Datum: joint plane with the rear shell; lengths from the handle's butt.
- Front half of the electronics housing on a torque wrench.
- Rear shell: same outline, 39 wide, from 90 to 167.4, with a 1.5 high lip inside the joint.
- Face panel: lies on top at height 15.5, 33.8 wide, from 96.2 to 165.7. Screws draw it toward the rear shell.
- Grip neck: oval 29.2 x 22.8, ending at 95.5, with 3.6 holes at 90.7, 4.5 each side.
- Steel beam, 15.5 round with a 17 flange from 169, leaves at the head end. It moves 0.35 and must never touch. A soft ring 20 x 15 x 3 seals it at 166.
- USB Micro-B port on the right, centred at 114.25, height 7.8. Plug body 10.6 x 8.5. A soft cover hangs from a 2 mm hole, 8.6 nearer the butt, and is lifted by a fingernail.
- Oil, knocks. 20,000 a year.

The panel's screws already clamp this shell against the rear one, so it needs no bosses of its own. It is an open ABS frame with walls of about 2.2 mm and 1.5° draft, 15.5 mm high. The panel rests on its rim, and a short roof covers the end by the grip.

A rebate 1.7 mm deep takes the rear shell's lip. Two pegs enter the grip's neck and hold it lengthwise. At the head end a half collar of 19 mm bore stays 1 mm clear of the flange, and a 17.5 mm lip behind the soft ring keeps it in place.

The port sits in a recess of 11.2 x 9.1 mm, 0.3 mm clear of the plug's body on each side. The wall behind it is thickened inward, so about 1 mm remains as a floor. The recess extends one way for the cover's strap and the other way for a nail. A slide in the mould forms it.

CAD program (CadQuery, mm):

```python
"""Front shell."""

from itertools import accumulate
from math import cos, dist, radians, sin, tan
import cadquery as cq

PLAY = 0.1  # all round the grip's neck; the pegs are three times this thinner than their holes
WALL, DRAFT = 2.2, 1.5  # mouldings
GRIP_ROWS = [(0.1, 9, 9), (0.9, 11.3, 10.3), (2.3, 13.3, 11.6), (4.5, 14.9, 12.6), (7.5, 15.5, 13), (11, 15, 12.6), (14.5, 15.7, 12.9), (19, 16.4, 13.3),
             (26, 16.8, 13.6), (36, 17.2, 13.9), (49, 17.3, 14), (62, 17.2, 13.8), (72, 16.8, 13.5), (81, 16.3, 13.1), (88.5, 15.9, 12.7)]
GRIP_END = GRIP_ROWS[-1][0]
GRIP_FULL = 2.6
NECK = (14.6, 11.4)
PEG_D = 3.6
PEGS = [(-4.5, 90.7), (4.5, 90.7)]
SHELL = [(0, 167.4), (6, 167), (11, 165.9), (14.3, 164.1), (16.3, 161.8), (17.3, 159), (18.1, 153.5), (19, 143), (19.5, 127), (19, 112),
         (18.1, 100), (17.5, 95), (16.8, 92.4), (15.4, 90.9), (12.5, 90.2), (7, 90), (0, 90)]
FRONT = (15.5, 1.5)
DECK_END = 97
SHOULDER_ROWS = [(90.7, 16.1, 13.6), (95.5, 16.1, 13.6)]  # from the grip up to the housing
COLLAR_D, COLLAR_BORE, COLLAR_Y = 21.5, 19, (162, 170.3)  # the bore clears the beam as it bends
SEAL_Y = 166
SEAL_LIP = 17.5
LIP_H = 1.5
PORT, PORT_R, PORT_MOUTH, PORT_FLOOR = (11.2, 9.1), 1.2, (8.4, 3.4), 1.05  # the recess takes the 10.6 x 8.5 body of a USB Micro-B plug, the mouth its shell
PORT_PLANE = cq.Plane.named("YZ", origin=(17.5, 114.25, 7.8))
FLAP_GAP = 0.15
STRAP = (3.2, 0.7)
STUD_X = -8.6
STUD = (2, 1.55)
NAIL_ROOM = (3.6, 5)


def polar(r, angle):
    return r * cos(radians(angle)), r * sin(radians(angle))


def closed_spline(points, parameters):
    edge = cq.Edge.makeSpline([cq.Vector(*p) for p in points], periodic=True, parameters=parameters)
    return cq.Wire.assembleEdges([edge])


def oval(y, w, h, full=GRIP_FULL):
    """A section across y. full: 2 is an ellipse, 6 nearly square."""
    points = []
    for k in range(24):
        x, z = polar(1, 15 * k - 90)
        r = (abs(x) ** full + abs(z) ** full) ** (-1 / full)
        points.append((w * r * x, y, h * r * z))
    return closed_spline(points, list(range(25)))


def outline(half, z=0, inset=0, ends=0):
    """A symmetric outline at height z, drawn in by inset all round and by more across."""
    whole = half + [(-x, y) for x, y in half[-2:0:-1]]
    w, middle, reach = max(half)[0], (half[0][1] + half[-1][1]) / 2, (half[0][1] - half[-1][1]) / 2
    points = [(x * (1 - (inset + ends) / w), middle + (y - middle) * (1 - (inset + ends / 2) / reach), z) for x, y in whole]
    return closed_spline(points, [0, *accumulate(map(dist, whole, whole[1:] + whole[:1]))])


def turned(profile, axis="Z"):
    """A solid of revolution from (radius, place along the axis)."""
    plane = "XZ" if axis == "Z" else "XY"
    return cq.Workplane(plane).polyline(profile).close().revolve(360, (0, 0, 0), (0, 1, 0))


def post(d, z0, z1, draft=1):
    """A boss or core pin along z: d across at its tip z1, and wider toward z0."""
    return turned([(0, z0), (d / 2 + abs(z1 - z0) * tan(radians(draft)), z0), (d / 2, z1), (0, z1)])


def rod(d, y0, y1):
    return turned([(0, y0), (d / 2, y0), (d / 2, y1), (0, y1)], "Y")


def shell_body(height, rounding, wall=0, past=0):
    """The outside of a shell from the parting to its height, or the room inside it, which runs past the parting."""
    top = height + wall / 4  # the front shell is open
    levels = [-past, *(t * top for t in (0.25, 0.5, 0.7, 0.87, 1))]
    sections = [outline(SHELL, z, wall + z * tan(radians(DRAFT)), rounding * (z / top) ** 4) for z in levels]
    return cq.Workplane(obj=cq.Solid.makeLoft(sections))


def shell_outside(height, rounding):
    shoulder = cq.Solid.makeLoft([oval(*row) for row in (GRIP_ROWS[-1], *SHOULDER_ROWS)], True)
    (y0, y1), r = COLLAR_Y, COLLAR_D / 2
    collar = turned([(0, y0), (r, y0), (r, y1 - 1.1), (r - 0.5, y1 - 0.3), (COLLAR_BORE / 2 - 1, y1 + 0.2), (0, y1 + 0.2)], "Y")
    end = GRIP_END + 0.05
    upper = (
        cq.Workplane("YZ")
        .polyline([(end, 0), (200, 0), (200, 30), (end + 30 * tan(radians(1)), 30)])  # draft on the end face
        .close()
        .extrude(30, both=True)
    )
    return cq.Workplane(obj=shoulder).union(collar).intersect(upper).union(shell_body(height, rounding))


def shell_room(height, rounding):
    """The room with its two mouths: one takes the grip's neck on two pegs, the other clears the beam."""
    neck = oval(GRIP_END - 1, *(r + PLAY for r in NECK))
    room = cq.Workplane(obj=cq.Solid.extrudeLinear(neck, [], cq.Vector(0, 9.5, 0)))
    for x, y in PEGS:
        room = room.cut(post(PEG_D - 3 * PLAY, NECK[1] + 0.5, NECK[1] - 1.7).translate((x, y, 0)))
    return (
        room.union(shell_body(height, rounding, WALL, 2))
        .union(rod(SEAL_LIP, COLLAR_Y[0] - 2, SEAL_Y))
        .union(rod(COLLAR_BORE, SEAL_Y, COLLAR_Y[1] + 1))
    )


def port_block(w, h, r, length, x=0):
    """A block with rounded corners, standing on the port's plane."""
    return cq.Workplane(PORT_PLANE).center(x, 0).rect(w, h).extrude(length).edges("|X").fillet(r)


def port_opening(length=4):
    """The recess for the cover, its strap and a nail; the socket's mouth and the stud's hole."""
    slot_h = STRAP[0] + 2 * FLAP_GAP
    strap = cq.Workplane(PORT_PLANE).center(STUD_X / 2, 0).slot2D(abs(STUD_X) + slot_h, slot_h).extrude(length)
    stud = cq.Workplane(PORT_PLANE).center(STUD_X, 0).circle(STUD[0] / 2).extrude(-2)
    return (
        port_block(*PORT, PORT_R, length)
        .union(strap)
        .union(port_block(2 * NAIL_ROOM[0], NAIL_ROOM[1], 2, length, PORT[0] / 2))
        .union(port_block(*PORT_MOUTH, PORT_R, -2))
        .union(stud)
    )


deck = cq.Workplane(origin=(0, DECK_END - 10, FRONT[0] - WALL)).box(50, 20, 5, centered=(True, True, False))

# the wall is thicker behind the port
x, y, z = PORT_PLANE.origin.toTuple()
pad_w, pad_l = 3, PORT[0] + NAIL_ROOM[0] + 2
spread = 2 * FRONT[0] * tan(radians(1))
pad = (
    cq.Workplane(origin=(x - PORT_FLOOR + z * tan(radians(1)) + pad_w / 2, y + NAIL_ROOM[0] / 2, 0))
    .rect(pad_w, pad_l)
    .workplane(offset=FRONT[0])
    .rect(pad_w + spread, pad_l + spread)
    .loft(ruled=True)
)
room = shell_room(*FRONT).cut(deck).cut(pad)

lip = cq.Solid.extrudeLinear(outline(SHELL, 0, WALL / 2), [], cq.Vector(0, 0, LIP_H + 0.2))
shell = shell_outside(*FRONT).cut(room).cut(cq.Workplane(obj=lip)).cut(port_opening())

result = shell
```
